The robot's right rear wheel trails on this arm. Datum: the pivot axis, on the arm's inner face.

- Pivot: a 20.05 mm pin, fixed in the arm.
- Wheel: axle 85 mm behind and 17.5 mm below. Its 48 mm motor flange seats 11 mm outboard of the datum face, on four M6 threads on a 36 mm circle. A 5 mm lead with a 19 mm plug leaves the axle's centre inward; the wheel must come off with its plug.
- Spring block on the inner face: two M5 threads, 36 and 54 mm behind, 9.5 mm below.
- Fixed stop 42 mm above: a pin with a 20 mm sleeve, reaching 9.3 mm outboard of the face. It ends the swing at 15 degrees each way. A foam cushion, 26 × 12 × 9 mm, is bonded in on each side of it.

The turning wheel begins 15.5 mm outboard, at its screw heads; the chassis is just inboard. Load: 600 N at the wheel, 47 mm outboard. Rain and salt. 500 a year.

The wheel leaves 15.5 mm, and the stop needs a pocket 10 mm deep. A 14 mm plate of aluminium 6061-T6 takes the pocket with a 4 mm floor and stays 1.5 mm clear of the wheel's screw heads. It is milled, since pockets and counterbores lie on both faces.

The flange sits in a recess 3 mm deep that centres it. Its screws enter from inside, in counterbores 6 mm deep, with 5 mm of metal under their heads. A 5.6 mm slit runs from the axle's hole out through the rear end. The lead slips in sideways, so the plug never has to pass the hole. Two 4 mm holes let the flange be pushed out.

The stop's pocket is a curved slot 22.5 mm wide, which gives the sleeve 1.25 mm on each side. Slots 12.5 mm wide continue it for the cushions. The end round the axle has a 31 mm radius, and a 26 mm window above the line from axle to pivot lightens the arm.

CAD program (CadQuery, mm):

```python
"""Right rear arm. The pivot is the z axis and the inner face z = 0; x runs forward, y up and z outboard."""

import math
import cadquery as cq

WHEEL_R = 95
AXLE_STEP = 290
ARM_T = 14
ARM_END_R = 31
ARM_EDGE = 1
REAR_Y, REAR_Z = 205, 112.5  # pivot of the sprung rear arms, in the crossbar
SWING = 15  # of bogies and rear arms, each way
REAR_AXLE = (AXLE_STEP - REAR_Y, WHEEL_R - REAR_Z)
REAR_OUTLINE = [(*REAR_AXLE, ARM_END_R), (30, 36, 13), (0, 30, 29), (-30, 36, 13), (0, 0, 20), (22, -62, -42)]
REAR_WINDOW = (44, 16, 26)  # it lightens the rear arm: place and diameter
REAR_STOP = (42, 90)  # radius and angle of the stop from the pivot
STOP_D = 20
STOP_DEPTH = 10
STOP_PLAY = 1.25
CUSHION, CUSHION_R, CUSHION_SLOT = (26, 12, 9), 2.5, 12.5
FLANGE_D = 48
FLANGE_PCD = 36
PILOT = 3
FLANGE_CBORE, PERCH_CBORE = (11, 6), (10, 5)  # diameter and depth
LEAD_HOLE = 14
JACK_R, JACK_D = 20, 4  # holes to push the flange out
SLIT_W = 5.6  # right through an arm's foot: the lead slips in sideways, so a wheel goes on and off with its plug
PIVOT_D = 20  # bore for this arm's pin
SPRING_Y = 250
PERCH_Z = 97
PERCH_T = 12
PERCH_PITCH = 18
CLEAR = {3: 3.4, 4: 4.5, 5: 5.5, 6: 6.6, 8: 9}


def polar(r, degrees, centre=(0, 0)):
    return centre[0] + r * math.cos(math.radians(degrees)), centre[1] + r * math.sin(math.radians(degrees))


def belt(circles):
    """The outline that a belt makes round these circles, counter-clockwise."""
    pairs = list(zip(circles, circles[1:] + circles[:1]))
    normals = [math.degrees(math.atan2(b[1] - a[1], b[0] - a[0]) - math.acos((a[2] - b[2]) / math.dist(a[:2], b[:2]))) for a, b in pairs]
    outline = cq.Workplane("XY").moveTo(*polar(circles[0][2], normals[-1], circles[0]))
    for k, (a, b) in enumerate(pairs):
        start, end = normals[k - 1], normals[k]
        turn = (end - start) % 360 if a[2] > 0 else -((start - end) % 360)
        outline = outline.threePointArc(polar(a[2], start + turn / 2, a), polar(a[2], end, a)).lineTo(*polar(b[2], end, b))
    return outline.close()


def handed(points, hand):
    return [(hand * x, *rest) for x, *rest in points][::hand]


def stop_pocket(radius, angle, slot=0):
    """The sleeve runs clear of its sides, and meets its ends, or what a cushion's slot leaves of them."""
    play = math.sqrt((STOP_D / 2 + STOP_PLAY) ** 2 - slot ** 2 / 4) - math.sqrt(STOP_D ** 2 - slot ** 2) / 2
    half = SWING - math.degrees((play - 0.05) / radius)
    r = STOP_D / 2 + STOP_PLAY
    first, last = angle - half, angle + half
    return (
        cq.Workplane("XY")
        .moveTo(*polar(radius + r, first))
        .threePointArc(polar(radius + r, angle), polar(radius + r, last))
        .threePointArc(polar(r, last + 90, polar(radius, last)), polar(radius - r, last))
        .threePointArc(polar(radius - r, angle), polar(radius - r, first))
        .threePointArc(polar(r, first - 90, polar(radius, first)), polar(radius + r, first))
        .close()
    )


CUSHION_MID = STOP_D / 2 - 0.3 - polar(REAR_STOP[0], SWING)[1] + CUSHION[0] / 2
LEAD_IN = 0.4

hand = -1

axle = (hand * REAR_AXLE[0], REAR_AXLE[1])
perch = [(hand * (SPRING_Y - REAR_Y + s * PERCH_PITCH / 2), PERCH_Z + PERCH_T / 2 - REAR_Z) for s in (1, -1)]

plate = belt(handed(REAR_OUTLINE, hand)).extrude(ARM_T).faces("|Z").edges().chamfer(ARM_EDGE)

bore = (
    cq.Workplane("XZ")
    .polyline([(0, 0), (PIVOT_D / 2 + LEAD_IN, 0), (PIVOT_D / 2, LEAD_IN), (PIVOT_D / 2, ARM_T), (0, ARM_T)])
    .close()
    .revolve(360, (0, 0), (0, 1))
)
slit = (
    cq.Workplane("XY")
    .center(axle[0] + hand * (ARM_END_R + 1) / 2, axle[1])
    .rect(ARM_END_R + 1, SLIT_W)
    .extrude(ARM_T)
)
plate = plate.cut(bore).cut(slit)

# the motor's flange
plate = (
    plate.faces(">Z").workplane(origin=(*axle, ARM_T))
    .cboreHole(LEAD_HOLE, FLANGE_D + 0.04, PILOT)
    .faces("<Z").workplane(origin=(*axle, 0))
    .polarArray(FLANGE_PCD / 2, 45, 360, 4)
    .cboreHole(CLEAR[6], *FLANGE_CBORE)
    .polarArray(JACK_R, 90, 360, 2)
    .hole(JACK_D)
)

# the stop's pocket and its cushions
plate = plate.cut(stop_pocket(*REAR_STOP, CUSHION_SLOT).extrude(STOP_DEPTH))
for s in (1, -1):
    cushion = (
        cq.Workplane("XY")
        .box(CUSHION_SLOT, CUSHION[0], STOP_DEPTH, centered=(True, True, False))
        .edges("|Z").fillet(CUSHION_R)
        .translate((REAR_STOP[0], s * CUSHION_MID, 0))
        .rotate((0, 0, 0), (0, 0, 1), REAR_STOP[1] + s * SWING)
    )
    plate = plate.cut(cushion)

# window and spring perch
result = (
    plate.faces(">Z").workplane(origin=(0, 0, ARM_T))
    .pushPoints([(hand * REAR_WINDOW[0], REAR_WINDOW[1])])
    .hole(REAR_WINDOW[2])
    .pushPoints(perch)
    .cboreHole(CLEAR[5], *PERCH_CBORE)
)
```
